This plate joins the parts of a fanless processor heat sink. Datum: footprint centre, underside z = 0, x along the length; mm.

- Room: 108 × 78, plus 20 beyond the +x end.
- Fins are soldered on top, at z = 4.5.
- A copper plate, 75 × 54 with arms 28 wide to y = ±36.5, is soldered in from below. Its top, at z = 1.3, must meet the pipes. A 9.4 wide slot, open at each arm's end, leaves room for the nut and its ring.
- Two flat pipes, 7.8 × 3, mirrored in x: down a bend from (33, 34.5) to (21.4, 31.4), arc to (5, 10), straight to (5, −6), half circle to (48, −6), end (48, 22.5).
- Nuts at (0, ±33): shank 5.9, float 0.35, 665 N through an 8 washer. An 8 ring below rises to z = 1.3 and stops.
- Holes 10.4 × 7.6 at (47.2, 32.6) and (−47.2, −32.6) for a post and a clip.
- Latch openings, at least 9.5 × 8.5, at the other corners.
- Pin-1 mark at the +x, −y corner.
- 100,000 a year.

Grooves, a seat and six openings in one plate, 100,000 times a year, call for pressure die casting in A380 aluminium. Nickel plating lets solder wet it.

Everything lies along the pull, with 2° of draft outside and 4° inside. The pipe grooves are 3.2 deep, which leaves 0.1 for solder above and below a 3 mm pipe. They are 8.5 wide at the top, so a 1.5 web stands between the two at x = ±5. The plate's seat is 1.3 deep and has 0.2 of play; where the grooves cross it they break through, so pipe meets copper.

The nut holes are 6.6 wide at the top, for the 0.35 float. At z = 1.3 they have widened to 7.05, which still stops the 8 mm ring. A 9 mm recess clears that ring.

The latch window leaves only 1.5 to the end of the plate, so the pin-1 triangle sits on an ear beyond it. A second, stepped ear stands at the rear.

The model, in CadQuery:

```python
"""Base."""

from math import cos, radians, sin, tan
import cadquery as cq

BASE_L, BASE_W, BASE_T, BASE_R = 108, 78, 4.5, 1.5
DRAFT_OUT, DRAFT_IN = 2, 4
FRONT_EAR_X, FRONT_EAR_Y = 62.5, -30
REAR_EAR_X, REAR_EAR_Y = 65, 26.5
KEY_X, KEY_Y = 71, 33
MARK_X, MARK_Y, MARK_SIDE, MARK_R, MARK_DEEP = 61.2, -37.5, 6, 0.3, 1  # pin-1 triangle
CORNER_X, CORNER_Y = 47.2, 32.6  # guide holes on one diagonal, latch windows on the other
GUIDE_L, GUIDE_W, GUIDE_R = 10.4, 7.6, 3.2  # the bare hole takes the socket's thick guide post
WINDOW_L, WINDOW_W, WINDOW_R = 10.6, 9.6, 0.8
NUT_Y, NUT_HOLE = 33, 6.6
RECESS_D = 9  # room for the ring under the nut
GROOVE_W, GROOVE_R, GROOVE_RUNOUT = 8.5, 1, 7
PLATE_L = 75
PLATE_W = 54
PLATE_R = 3
PLATE_PLAY = 0.2
FORK_W = 28
FORK_Y = 36.5
PIPE_X = 33
RISER_Y = 34.5
BEND_R = 12  # two diameters: takes a pipe maker who offers it, as others ask three
SKEW = 15  # the lower bend turns forward, which leaves a wide web to the rear nut
FLAT_T = 3
INNER_X, OUTER_X, LOOP_Y = 5, 48, -6  # the pipe's loop; its two legs
TAIL_Y = 19.5
SOLDER = 0.1  # gap over and under a flat pipe
FLOOR_T = BASE_T - FLAT_T - 2 * SOLDER


def foot():
    """Where the riser's lower bend reaches the base, and the way in which the pipe runs on."""
    way = cq.Vector(-cos(radians(SKEW)), -sin(radians(SKEW)), 0)
    return cq.Vector(PIPE_X, RISER_Y, 0) + way * BEND_R, way


def bed_line(runout):
    """The pipe's way in the base: in from the rear, across the copper plate, round in a half circle and back."""
    start, way = foot()
    turn_r, loop_r = (start.x - INNER_X) / (1 - sin(radians(SKEW))), (OUTER_X - INNER_X) / 2
    entry = start - way * runout
    return (
        cq.Workplane("XY")
        .moveTo(entry.x, entry.y)
        .lineTo(start.x, start.y)
        .tangentArcPoint((INNER_X, start.y - turn_r * cos(radians(SKEW))), relative=False)
        .lineTo(INNER_X, LOOP_Y)
        .threePointArc((INNER_X + loop_r, LOOP_Y - loop_r), (OUTER_X, LOOP_Y))
        .lineTo(OUTER_X, TAIL_Y)
        .wire()
        .val()
    )


def plate_outline():
    """The copper plate's outline: a rectangle with an arm under each nut."""
    return (
        cq.Sketch()
        .rect(PLATE_L, PLATE_W)
        .rect(FORK_W, 2 * FORK_Y)
        .clean()
        .vertices()
        .fillet(PLATE_R)
        .reset()
        .wires()
        .val()
    )


x, y, slope = BASE_L / 2, BASE_W / 2, tan(radians(DRAFT_IN))
top = cq.Workplane("XY", origin=(0, 0, BASE_T))
seat = plate_outline().offset2D(PLATE_PLAY)[0]

line = bed_line(GROOVE_RUNOUT)
groove_floor = line.offset2D(GROOVE_W / 2 - (BASE_T - FLOOR_T) * slope)[0].translate(cq.Vector(0, 0, FLOOR_T))
groove_mouth = line.offset2D(GROOVE_W / 2)[0].translate(cq.Vector(0, 0, BASE_T))
grooves = cq.Workplane(obj=cq.Solid.makeLoft([groove_floor, groove_mouth], True)).mirror("YZ", union=True)
over_plate = grooves.intersect(cq.Workplane("XY").add(seat).toPending().extrude(BASE_T))
grooves = grooves.faces("<Z").edges().fillet(GROOVE_R)

plan = (
    cq.Sketch()
    .polygon([(-x, -y), (FRONT_EAR_X, -y), (FRONT_EAR_X, FRONT_EAR_Y), (x, FRONT_EAR_Y), (x, REAR_EAR_Y), (KEY_X, REAR_EAR_Y),
              (KEY_X, KEY_Y), (REAR_EAR_X, KEY_Y), (REAR_EAR_X, y), (-x, y), (-x, -y)])
    .vertices()
    .fillet(BASE_R)
)
base = top.placeSketch(plan).extrude(-BASE_T, taper=DRAFT_OUT).cut(grooves).cut(over_plate)

# Seat of the contact plate, open to the pipes
base = base.cut(
    cq.Workplane("XY")
    .add(seat.translate(cq.Vector(0, 0, FLOOR_T)))
    .toPending()
    .extrude(-FLOOR_T, taper=-DRAFT_IN)
)

# Latch windows
windows = (
    cq.Sketch()
    .push([(CORNER_X, -CORNER_Y), (-CORNER_X, CORNER_Y)])
    .rect(WINDOW_L, WINDOW_W)
    .reset()
    .vertices()
    .fillet(WINDOW_R)
)
base = base.cut(top.placeSketch(windows).extrude(-BASE_T, taper=DRAFT_IN))

# Guide holes, drafted wider below
guides = (
    cq.Sketch()
    .push([(CORNER_X, CORNER_Y), (-CORNER_X, -CORNER_Y)])
    .rect(GUIDE_L, GUIDE_W)
    .reset()
    .vertices()
    .fillet(GUIDE_R)
)
base = base.cut(top.placeSketch(guides).extrude(-BASE_T, taper=-DRAFT_IN))

# Nut holes
for diameter, height in ((NUT_HOLE, BASE_T), (RECESS_D, FLOOR_T)):
    base = base.cut(
        cq.Workplane("XY")
        .pushPoints([(0, NUT_Y), (0, -NUT_Y)])
        .circle(diameter / 2 + height * slope)
        .extrude(height, taper=DRAFT_IN)
    )

# Pin-1 triangle
mark = (
    cq.Sketch()
    .polygon([(MARK_X, MARK_Y), (MARK_X, MARK_Y + MARK_SIDE), (MARK_X - MARK_SIDE, MARK_Y), (MARK_X, MARK_Y)])
    .vertices()
    .fillet(MARK_R)
)
base = base.cut(top.placeSketch(mark).extrude(-MARK_DEEP, taper=DRAFT_IN))

result = base
```
